- A domed robot base has a channel through its middle for a folding neck. This part closes one side of the channel, between the dome's cut edge and the channel's floor.
- Datum: y back from the dome's axis, z up from the floor. The wall's outer face is 104.5 mm from the middle plane.
- Dome: sphere of radius 220 mm centred at z 91; its shell edge is bonded to the wall.
- Channel floor: level at z 259 behind y -22, then falling forward at 50 degrees, to a steeper lip that ends at (-127.5, 124); 2 mm thick. It has tabs 40 mm wide at (42, 258) and (-79, 189).
- A lug of 12 x 16.8 mm passes through at (76.4, 247).
- A steel bracket in the same plane reaches up to z 135 and forward to y -176, with the corner between them rounded to 8 mm. The right one is cut down behind y -152, to z 120 at y -134 and slowly lower behind that.
- The rear shell starts at y 100, and the base's seam is at z 85.
- Left and right: 200 a year. Light knocks only.

Everything this wall meets lies in one plane, so it can be flat: 2 mm ABS sheet, laser-cut and painted. ABS bonds well to an ABS shell. A flat piece also has no hand, and one outline serves both sides.

The upper edge is the circle in which the plane cuts the dome, sqrt(220² - 104.5²) = 193.6 mm in radius. The lower edge runs 12 mm below the top of the sloping floor, so no gap shows where they meet. Only the floor's lip runs on below the wall, for its last 15 mm of height, and there a gap stays open above the bracket: 4 mm on the left, but about 21 mm on the right, where the bracket is cut down to z 118. That lets a finger through, so a patch of the same sheet must be bonded to the right wall's outer face, from y -134 to -114 and from z 151 down to z 123. It leaves about 4 mm at the lip's end, and the outline stays the same for both sides. Behind the slope it is level at z 230, which leaves about 8 mm of sheet under the lug's hole.

In front the edge stays at z 139, 4 mm above the steel bracket. Ahead of the bracket a narrow leg goes down to the seam. Inner corners of 14 and 20 mm keep cracks from starting there. The tab slots are 0.4 mm longer and 0.2 mm wider than the tabs, so the floor slides in and locates the wall.

The part in build123d (millimetres):

```python
"""Channel wall, drawn flat: x here is the brief's y, y is its z, and z is the thickness. The liner is the channel's floor."""

import math
from build123d import *

DOME_R = 220
DOME_Z = 91
SEAM_Z = 85
SEAM = 0.4
CHANNEL_X, WALL_T, WALL_LOW_Z, WALL_FRONT_Y = 102.5, 2, 139, -179
SHELL_X = CHANNEL_X + WALL_T
DECK_Z = 259
DECK_Y = 100
LINER_KNEE_Y = -22
LINER_SLOPE = 50
LINER_T = 2
LINER_TAB_W = 40
DECK_TAB_Y = 42
SLOPE_TAB_S = 90
LINER_RIB = (204, 19.05, 1.6)
TIE_Y = 84
TIE_HOLE_DROP = 10
WALL_LUG, WALL_REAR_Z = (12, 16.8), 230
CUT = Mode.SUBTRACT


def pol(r, angle, origin=(0, 0)):
    return origin[0] + r * math.cos(math.radians(angle)), origin[1] + r * math.sin(math.radians(angle))


def shape(points, radii=None):
    """A polygon, with the corners named by index in radii rounded."""
    with BuildSketch() as sketch:
        with BuildLine():
            Polyline(*points, close=True)
        make_face()
        for k, r in (radii or {}).items():
            blend(sketch, points[k], r)
    return sketch.sketch


def blend(sketch, point, r):
    fillet(sketch.vertices().sort_by_distance((*point, 0))[0], r)


def on_slope(s, under=0):
    """A point (y, z) of the liner's slope, s down from its knee."""
    return pol(under, LINER_SLOPE - 90, pol(-s, LINER_SLOPE, (LINER_KNEE_Y, DECK_Z)))


TIE_Z = DECK_Z - LINER_T - TIE_HOLE_DROP
LUG_AT = (TIE_Y - LINER_RIB[2] - WALL_LUG[0] / 2, TIE_Z)

low, knee = [on_slope((DECK_Z - z - 12 * math.cos(math.radians(LINER_SLOPE))) / math.sin(math.radians(LINER_SLOPE)), 12) for z in (WALL_LOW_Z, WALL_REAR_Z)]
with BuildPart() as wall:
    with BuildSketch():
        with Locations((0, DOME_Z)):
            Circle(math.sqrt(DOME_R**2 - SHELL_X**2))
        add(shape([(-DOME_R, SEAM_Z + SEAM), (WALL_FRONT_Y, SEAM_Z + SEAM), (WALL_FRONT_Y, WALL_LOW_Z), low, knee, (DECK_Y - SEAM, knee[1]), (DECK_Y - SEAM, 300), (-DOME_R, 300)],
                  {2: 14, 4: 20}), mode=Mode.INTERSECT)
        with Locations((DECK_TAB_Y, DECK_Z - LINER_T / 2), Pos(*on_slope(SLOPE_TAB_S, LINER_T / 2)) * Rot(Z=LINER_SLOPE)):
            Rectangle(LINER_TAB_W + 0.4, LINER_T + 0.2, mode=CUT)
        with Locations(LUG_AT):
            Rectangle(WALL_LUG[0] + 0.3, WALL_LUG[1] + 0.3, mode=CUT)
    extrude(amount=WALL_T)

result = wall.part
```
